This piece carries the four folding arms of a 79 mm round drone. Datum: the body's axis, Z from the ground; arms at 45° to X and Y.

- Body below, at Z 217: M2 screws at radius 33, on X and Y. Under each fork it has a notch 18.1 mm wide, out to radius 32.25 and down to Z 212.25, and below that a 13.5 mm slot for the folded arm.
- Arms: 2 × 22 mm pins, tangential, radius 35, Z 221. Roots are 13 mm wide over their bushes. Tails are 10.2 mm wide, with their undersides at Z 216 when level, bearing up to 8.3 mm behind the pin. Arms swing from level to hanging.
- Worst load: 16 N upward, 68.5 mm out from the pin, as an arm slams open.
- Catches: 10° wedges sliding tangentially over the tails, radius 25.25 to 31.2, from Z 225.
- Cap: bore radius 38.1 from Z 224; radial M1.6 screws at Z 228, 18.5° anticlockwise of each arm.
- Lock ring above Z 231, with an M4 ball plunger at radius 34.4, −101°.
- Speed controller: M2 on a 20 mm square with its corners on X and Y, Z 220.5.
- Motor sockets 5.1 × 11.9 mm at radius 26.5, on X and Y.
- Lock ring's slider: at the front (-Y), in a 26 mm notch of the cap. The ring's four fingers reach in to radius 27.6 to hold the folded tails, and need backing there.
- Springs: in each arm's root, a torsion spring whose 0.8 mm leg hangs 3.5 mm behind the pin, to Z 211.5, and presses inward on the head. Each catch draws back 6.4 mm against a spring 2.8 mm across, 12.7 mm long when locked.
- Memory card and USB-C: a port 16.8 by 8 mm at the back (+Y), Z 226.8. Its rubber cover hangs by a tail 1.6 mm wide at X 10.8, Z 222.6.
- Harness: 3.2 mm thick, down through the floor at X -24, Y -7.8.

Quantity: 200 a year.

The slam decides the forks. The ledge meets the tail 4.4 to 8.3 mm behind the pin. 16 N × 68.5 mm over the middle of that, 6.4 mm, presses the tail down with 171 N, so the pin pulls with 187 N. Shared by two lugs with at least 2.1 mm of bearing on a 2 mm pin, that is about 22 MPa, against 48 for PA12.

Powder printing makes floor, forks, ledges and catch guides in one piece. It is printed upright, and each pair of lugs is then reamed in line. The lugs stand 13.2 mm apart, which leaves 0.2 mm for the root. The pin comes in through a free 2.3 mm way, and its inner end stays exposed so that it can be levered out.

A ledge under each tail stops the arm when level. Above it a roof slopes at 10° to match the catch. Ties 2.4 mm wide join fork to fork across the 1 mm floor. A 37.9 mm radius spigot centres the cap with 0.2 mm of room. The floor's middle is open, 21 mm across, for air and battery leads.

The part in FreeCAD (millimetres):

```python
"""Hinge head."""

import math
import FreeCAD as App
import Part
from FreeCAD import Vector

R = 39.5  # 80.6 mm over the screw heads
WALL = 1.0
LINING = 0.8
EDGE = 0.3  # lead-in of bores, spigots and shaft ends
FIT, PLAY = 0.2, 0.25  # a side: push fit of thin shells, free fit
HEAD_Z = 217
CAP_Z = 224
RING_Z = 231
TOP_Z = 245
ARMS = (-45, 45, 135, 225)  # front right, rear right, rear left, front left
PILLARS = (0, 90, 180, 270)
M16_CLEAR = 1.8
M2_CLEAR = 2.3
M16_INSERT, M2_INSERT, M4_INSERT = (2.6, 3), (3, 4), (5, 4)  # diameter, length
HEAD_SCREW_R = 33
HINGE_R, HINGE_Z = 35, 221
PIN_L = 22
PIN_FROM = -10
PIN_PROUD = 3
PIN_BORE, PIN_WAY = 2.01, 2.3  # printed size of the reamed bores; free way in from the outside
FORK_GAP, LUG_T, LEDGE_W = 13.2, 2.2, 12.8
FORK_HALF = FORK_GAP / 2 + LUG_T
HEAD_FLOOR_Z = HEAD_Z + WALL
SPIGOT_R, VENT_D, TIE_R, TIE = 37.9, 21, 21.5, (2.4, 23)
LEDGE_R, LEDGE_TO, LEDGE_DROP, LEDGE_ROOT = 24, 30.6, 6.5, 4.5  # the stop under each tail
CAP_SCREW_ANGLE = 18.5
CAP_SCREW_Z = 228
CAP_INSERT_R = 37.8
ARM_UNDER = -3
TAIL_R = 9.7
TAIL_W = 10.2
TAIL_TOP = 4
KNUCKLE_R = 5
KNUCKLE_BLEND = 6.5
WIRE = 0.8
COIL_R = 3.5
POCKET_W = 7.3
KEEPER_FROM, KEEPER_R, KEEPER_ROOF_R, KEEPER_ROOF_Y, KEEPER_TOP_Z = 21.3, 25, 29, (-8.3, 0.5), 232.5
CATCH_Z = HINGE_Z + TAIL_TOP + 0.02
CATCH_OUT = 31.2
CATCH_TIP, CATCH_BACK, CATCH_END, CATCH_TRAVEL = -2.3, -7, -11.3, 6.4
CATCH_H = 4
CATCH_LOW = 2.6
WEDGE_ANGLE = 10
LOCK_SPRING_X = 27.7
LOCK_SPRING_Z = 226.2
LOCK_SPRING_L = 12.7
PEG_D = 2
PEG_L = 2.8
LOCK_SPRING_SEAT = CATCH_BACK - LOCK_SPRING_L
NOTCH_W = 26
PORT_W, PORT_H, PORT_Z, PORT_FROM = 16.8, 8, 226.8, 36.6  # memory card and USB-C, at the back
TETHER_AT, TETHER, TETHER_BAR, TETHER_SEAT = (10.8, 222.6), (1.6, 1.4), (5, 1.6), 34
FINGER_R = 27.6
POST_ANGLES, POST_RAMP = (1, 18), (3, 0.7)  # the head's post behind each finger; degrees and depth of its lead-in
DETENT_R = 34.4
DETENT_ANGLE = -101
PLUNGER_D = 4
PLUNGER_BOSS = 8
STACK_R = 20 / math.sqrt(2)
ESC_Z = 220.5
HARNESS_AT = (-24, -7.8)
HARNESS_D = 3.2
MR30 = (5.1, 11.9)
MR30_R, MR30_TOP_Z, MR30_COLLAR = 26.5, 220, 0.8
X, Y, Z = Vector(1, 0, 0), Vector(0, 1, 0), Vector(0, 0, 1)


def polar(r, angle, z=0.0):
    """A point at radius r in that direction."""
    return Vector(r * math.cos(math.radians(angle)), r * math.sin(math.radians(angle)), z)


def block(x, y, z):
    """A box between two values of each coordinate."""
    return Part.makeBox(x[1] - x[0], y[1] - y[0], z[1] - z[0], Vector(x[0], y[0], z[0]))


def both(half):
    return (-half, half)


def prism(points, way):
    """A polygon, extruded that way."""
    return Part.Face(Part.makePolygon(points + points[:1])).extrude(way)


def profile(points, half):
    """A polygon of x and z, extruded to both sides of the XZ plane."""
    return prism([Vector(x, -half, z) for x, z in points], Y * (2 * half))


def rounded(box, radius, way):
    """A box with its edges along that way rounded."""
    edges = [e for e in box.Edges if abs(e.tangentAt(e.FirstParameter).dot(way)) > 0.9]
    return box.makeFillet(radius, edges)


def four(piece, angle=0.0):
    """Copies, at each of the arms, of a feature that is drawn on +X."""
    return [piece.rotated(Vector(0, 0, 0), Z, a + angle) for a in ARMS]


def sector(inner, outer, start, end, z, height):
    wedge = Part.makeCylinder(outer, height, Vector(0, 0, z), Z, end - start)
    wedge = wedge.cut(Part.makeCylinder(inner, height, Vector(0, 0, z)))
    return wedge.rotated(Vector(0, 0, 0), Z, start)


def insert_hole(at, way, size, clear, beyond=2):
    """The hole for one of the inserts; its mouth is at that point and opens that way."""
    r, length = size[0] / 2, size[1]
    return Part.makeCylinder(r, length, at - way * length, way).fuse([
        Part.makeCone(r, r + EDGE, EDGE, at - way * EDGE, way),
        Part.makeCylinder(r + EDGE, 0.5, at, way),
        Part.makeCylinder(clear / 2, length + beyond, at - way * (length + beyond), way),
    ])


STACK_SPOTS = [polar(STACK_R, a, ESC_Z) for a in PILLARS]


def card_port():
    """The opening for the memory card and the USB plug, at the back."""
    port = block(both(PORT_W / 2), (0, R + 1), (PORT_Z - PORT_H / 2, PORT_Z + PORT_H / 2))
    return rounded(port, 1, Y).cut(Part.makeCylinder(PORT_FROM, TOP_Z))


def wedge_z(y):
    """The height of a locked catch's back, and of the roof over it."""
    return CATCH_Z + CATCH_H + (CATCH_TIP - y) * math.tan(math.radians(WEDGE_ANGLE))


def hinge_fork():
    """Lugs, pin bosses, the ledge that stops the arm open and folded, and the keeper of its catch, on +X."""
    face, seat, far = HINGE_R + ARM_UNDER, HINGE_Z - KNUCKLE_R, PIN_FROM + PIN_L - PIN_PROUD
    bed, end, near, post = CATCH_Z - PLAY, CATCH_END - CATCH_TRAVEL, -FORK_GAP / 2, FINGER_R - FIT

    # bed, guides and spring post of the catch
    slide = block((KEEPER_R - LINING, CATCH_OUT + PLAY + WALL), (end, near), (bed - WALL, CATCH_Z + 1.3))
    slide = slide.cut(block((KEEPER_R, CATCH_OUT + PLAY), (end, near), (bed, RING_Z)))
    slide = slide.fuse(block((LOCK_SPRING_X - 1.6, CATCH_OUT + PLAY + WALL), (LOCK_SPRING_SEAT - WALL, end), (bed - WALL, CATCH_Z + CATCH_LOW)))
    slide = slide.cut(block((KEEPER_R, LOCK_SPRING_X + 1.6), (LOCK_SPRING_SEAT, end), (bed, RING_Z)))
    slide = slide.fuse(Part.makeCone(PEG_D / 2, PEG_D / 2 - 0.2, PEG_L, Vector(LOCK_SPRING_X, LOCK_SPRING_SEAT, LOCK_SPRING_Z), Y))
    slide = slide.common(Part.makeCylinder(SPIGOT_R - EDGE, TOP_Z)).removeSplitter()

    roof = [Vector(KEEPER_R, y, wedge_z(y) + 0.02) for y in KEEPER_ROOF_Y] + [Vector(KEEPER_R, y, KEEPER_TOP_Z) for y in KEEPER_ROOF_Y[::-1]]

    # this post backs the ring's finger, which a ramp leads onto it
    ramp = [polar(r, POST_ANGLES[1] - back, CAP_Z) for r, back in ((post, POST_RAMP[0]), (post + 1, 0), (post - POST_RAMP[1], 0))]
    finger_post = sector(KEEPER_R - 2, post, *POST_ANGLES, CAP_Z, RING_Z - CAP_Z).cut(prism(ramp, Z * (RING_Z - CAP_Z)))

    fork = block((KEEPER_FROM, R + 1), both(FORK_HALF), (HEAD_Z, CAP_Z))
    for piece in (
        block((KEEPER_FROM, KEEPER_R), (-FORK_HALF, KEEPER_ROOF_Y[1] + 2), (CAP_Z, KEEPER_TOP_Z)),
        prism(roof, X * (KEEPER_ROOF_R - KEEPER_R)),
        finger_post,
        block((LEDGE_R, face), both(FORK_HALF), (HEAD_Z - LEDGE_ROOT, HEAD_Z)),
        profile([(LEDGE_R, HEAD_Z - LEDGE_ROOT), (face - 3, HEAD_Z - LEDGE_DROP), (face, HEAD_Z - LEDGE_DROP), (face, seat), (LEDGE_R, seat)], LEDGE_W / 2),
        Part.makeCylinder(2.7, PIN_L + 8, Vector(HINGE_R, far - PIN_L - 8, HINGE_Z), Y),
        block((HINGE_R - 1, HINGE_R + 4), (PIN_FROM - 4, far), (HEAD_Z, HINGE_Z)),
        block((HINGE_R - 1.5, HINGE_R + 4), (PIN_FROM + PIN_L, PIN_FROM + PIN_L + 1.5), (HEAD_Z, HINGE_Z)),  # the pin is driven home against this
        slide,
    ):
        fork = fork.fuse(piece).removeSplitter()
    return fork


def hinge_window():
    """The room of an arm, its spring and its pin, on +X."""
    half, face, seat = FORK_GAP / 2, HINGE_R + ARM_UNDER, HINGE_Z - KNUCKLE_R
    under = HINGE_Z - KNUCKLE_BLEND - 0.7
    window = profile([(KEEPER_R, seat), (LEDGE_TO, seat), (face, under), (R + 1, under), (R + 1, RING_Z + 1),
                      (face, RING_Z + 1), (face, CATCH_Z + 2), (KEEPER_R, CATCH_Z + 2)], half)
    width = TAIL_W + 3 * EDGE
    tail = Part.makeCylinder(TAIL_R + EDGE, width, Vector(HINGE_R, -width / 2, HINGE_Z), Y)
    tail = tail.common(block((0, R + 1), both(half), (HINGE_Z + 2, RING_Z + 1)))  # only its top rises out of the room
    for piece in (
        tail,
        block((HINGE_R - COIL_R - WIRE / 2, R + 1), both(POCKET_W / 2 + 0.1), (HEAD_Z - LEDGE_DROP - 1, HINGE_Z)),  # seat of the spring's leg
        Part.makeCylinder(PIN_BORE / 2, PIN_L - 1, Vector(HINGE_R, PIN_FROM, HINGE_Z), Y),
        Part.makeCylinder(PIN_WAY / 2, 15, Vector(HINGE_R, PIN_FROM, HINGE_Z), -Y),  # the pin is pressed in from the outside
        Part.makeCone(PIN_BORE / 2, PIN_WAY / 2, EDGE, Vector(HINGE_R, PIN_FROM + EDGE, HINGE_Z), -Y),
        Part.makeCone(PIN_BORE / 2 + EDGE, PIN_BORE / 2, EDGE, Vector(HINGE_R, half, HINGE_Z), Y),
    ):
        window = window.fuse(piece).removeSplitter()
    return window


def mr30_socket(grow):
    """Two bevelled corners key the plug."""
    x, y, bevel = MR30[0] / 2 + grow, MR30[1] / 2 + grow, 1.4
    outline = [(-x, -y), (x, -y), (x, y - bevel), (x - bevel, y), (bevel - x, y), (-x, y - bevel)]
    return prism([Vector(MR30_R + px, py, HEAD_Z) for px, py in outline], Z * (MR30_TOP_Z - HEAD_Z))


cap_boss = block((CAP_INSERT_R - 4, SPIGOT_R - 0.3), both(2.6), (CAP_SCREW_Z - 2.6, RING_Z - 0.4))

shell = [(0, HEAD_Z), (R, HEAD_Z), (R, CAP_Z), (SPIGOT_R, CAP_Z), (SPIGOT_R, RING_Z - EDGE), (SPIGOT_R - EDGE, RING_Z),
         (SPIGOT_R - WALL, RING_Z), (SPIGOT_R - WALL, CAP_Z - 1), (R - WALL, CAP_Z - 2.6), (R - WALL, HEAD_FLOOR_Z), (0, HEAD_FLOOR_Z)]
points = [Vector(x, 0, z) for x, z in shell]
head = Part.Face(Part.makePolygon(points + points[:1])).revolve(Vector(0, 0, 0), Z, 360)

# the tab under the slider, which clocks the cap
tab = block(both(NOTCH_W / 2 - FIT), (-R - 6, -R + 6), (CAP_Z, RING_Z))
head = head.fuse(tab.cut(Part.makeCylinder(SPIGOT_R - WALL / 2, TOP_Z))).removeSplitter()
head = head.fuse(four(hinge_fork())).removeSplitter()
head = head.fuse(four(cap_boss, CAP_SCREW_ANGLE)).removeSplitter()

# ties from fork to fork, and collars of the motor sockets
tie = block((TIE_R - TIE[0] / 2, TIE_R + TIE[0] / 2), both(TIE[1] / 2), (HEAD_FLOOR_Z, MR30_TOP_Z))
collar_x, collar_y = [size / 2 + MR30_COLLAR + 0.1 for size in MR30]
collar = rounded(block((MR30_R - collar_x, MR30_R + collar_x), both(collar_y), (HEAD_FLOOR_Z, MR30_TOP_Z)), 2, Z)
head = head.fuse(four(tie, 45) + four(collar, 45)).removeSplitter()

plunger_h = M4_INSERT[1] + WALL
head = head.fuse([
    Part.makeCylinder(PLUNGER_BOSS / 2, plunger_h, polar(DETENT_R, DETENT_ANGLE, RING_Z - plunger_h)),
    block([TETHER_AT[0] + side for side in both(TETHER_BAR[0] / 2)], (TETHER_SEAT, R), (HEAD_FLOOR_Z, CAP_Z)),  # stop of the card cover's tail
]).removeSplitter()
head = head.common(Part.makeCylinder(R, 30, Vector(0, 0, HEAD_Z - 10))).removeSplitter()

stack_h = M2_INSERT[1] + 1
head = head.fuse([Part.makeCylinder(2.9, stack_h, p - Z * stack_h) for p in STACK_SPOTS]).removeSplitter()
head = head.cut([insert_hole(p, Z, M2_INSERT, M2_CLEAR) for p in STACK_SPOTS])
head = head.cut(four(hinge_window())).removeSplitter()
head = head.cut([insert_hole(polar(CAP_INSERT_R, a + CAP_SCREW_ANGLE, CAP_SCREW_Z), polar(1, a + CAP_SCREW_ANGLE), M16_INSERT, M16_CLEAR, 1.2) for a in ARMS])
head = head.cut(insert_hole(polar(DETENT_R, DETENT_ANGLE, RING_Z), Z, M4_INSERT, PLUNGER_D + EDGE))

floor_holes = [Part.makeCylinder(M2_CLEAR / 2, WALL, polar(HEAD_SCREW_R, a, HEAD_Z)) for a in PILLARS]
floor_holes.append(Part.makeCylinder(PLUNGER_D / 2 + EDGE, WALL, polar(DETENT_R, DETENT_ANGLE, HEAD_Z)))
floor_holes.append(Part.makeCylinder(VENT_D / 2, WALL, Vector(0, 0, HEAD_Z)))  # air from the slots reaches the speed controller, and the battery's leads leave it
head = head.cut(floor_holes)
head = head.cut(four(mr30_socket(0.1), 45))

# the harness and its plug pass before the socket beside them is bonded in
hx, hy = HARNESS_AT
slot_r = (HARNESS_D + 0.4) / 2
slot_half = (HARNESS_D + 2) / 2 - slot_r
slot_h = MR30_TOP_Z - HEAD_Z
harness = block((hx - slot_r, hx + slot_r), (hy - slot_half, hy + slot_half), (HEAD_Z, MR30_TOP_Z))
harness = harness.fuse([Part.makeCylinder(slot_r, slot_h, Vector(hx, hy + side, HEAD_Z)) for side in both(slot_half)]).removeSplitter()
head = head.cut(harness)

head = head.cut(card_port())
head = head.cut(block(both(PORT_W / 2), (PORT_FROM - 1, R), (CATCH_Z + CATCH_LOW, RING_Z)))
x, z = TETHER_AT
head = head.cut(block((x - TETHER[0] / 2 - FIT, x + TETHER[0] / 2 + FIT), (TETHER_SEAT, R), (z - TETHER[1] / 2 - FIT, RING_Z)))  # the cap shuts this slit over the cover's tail

result = head.removeSplitter()
Part.show(result)
```
